- Purpose: hold adjustable ballast low on one side of an underwater vehicle, so that its fore-and-aft level can be set from outside.
- Datum: midway between two fixed plates that it hangs under.
- Each plate is 9.5 mm thick and takes an M10 bolt from above, 268 mm fore and aft of the datum.
- The ballast is a stack of up to five plates, 1 kg and 6 mm thick each. Two M8 bolts, 40 mm apart, pass up through the stack, whose centre lies 60 mm forward of the front bolt.
- The stack must shift by 200 mm in steps of about 20, forward of the datum.
- No bolt may stand out above the part, since a fixed plate may lie there.
- Its own weight is welcome.
- Sea water; four a year.

Weight is useful here, so the carrier is steel: a flat bar of S235, 570 × 30 × 12 mm and about 1.6 kg, sawn, drilled, tapped and painted.

Thirteen M8 threads at 20 mm pitch run from 240 mm forward to the datum. The stack's bolts are 40 mm apart, so they fit any hole and the next but one, which gives eleven positions over 200 mm. Tapped holes mean no nuts on top, where a fixed plate may lie.

The 12 mm thickness comes from the bolts. Five plates take 30 mm, so an M8 × 40 has 10 mm in the bar and ends inside it; with four plates an M8 × 35 has 11. The M10 bolts get 10.5 mm.

Strength hardly matters: with the stack fully aft, its 50 N bends the bar most at the front bolt, by 50 × 368 / 536 × 228 = 7800 N mm, and 7800 / 528 is 15 MPa.

The model, in OpenSCAD:

```openscad
/*
Side trim. Hangs under two fixed plates; the stack of ballast plates hangs anywhere along its row of holes.

The origin is the bar's middle, 6 mm below the fixed plates' underside; forward is -x, and up is +z.
*/

$fn = 96;
eps = 0.01;

SIDE_TRIM = [570, 30, 12];
TRIM_STEP = 20;
TRIM_AT = -280;
TRIM_PLATE_BOLTS = [60, 100];
TRIM_ROW = [for (k = [-1:11]) TRIM_AT + TRIM_PLATE_BOLTS[0] + k * TRIM_STEP];
LEG_Y = 268;

// Threads stand at their major diameter.
module tapped(row, size) {
    for (x = row)
        translate([x, 0, 0])
            cylinder(d = size, h = SIDE_TRIM[2] + 2 * eps, center = true);
}

difference() {
    cube(SIDE_TRIM, center = true);
    tapped([-LEG_Y, LEG_Y], 10);
    tapped(TRIM_ROW, 8);
}
```
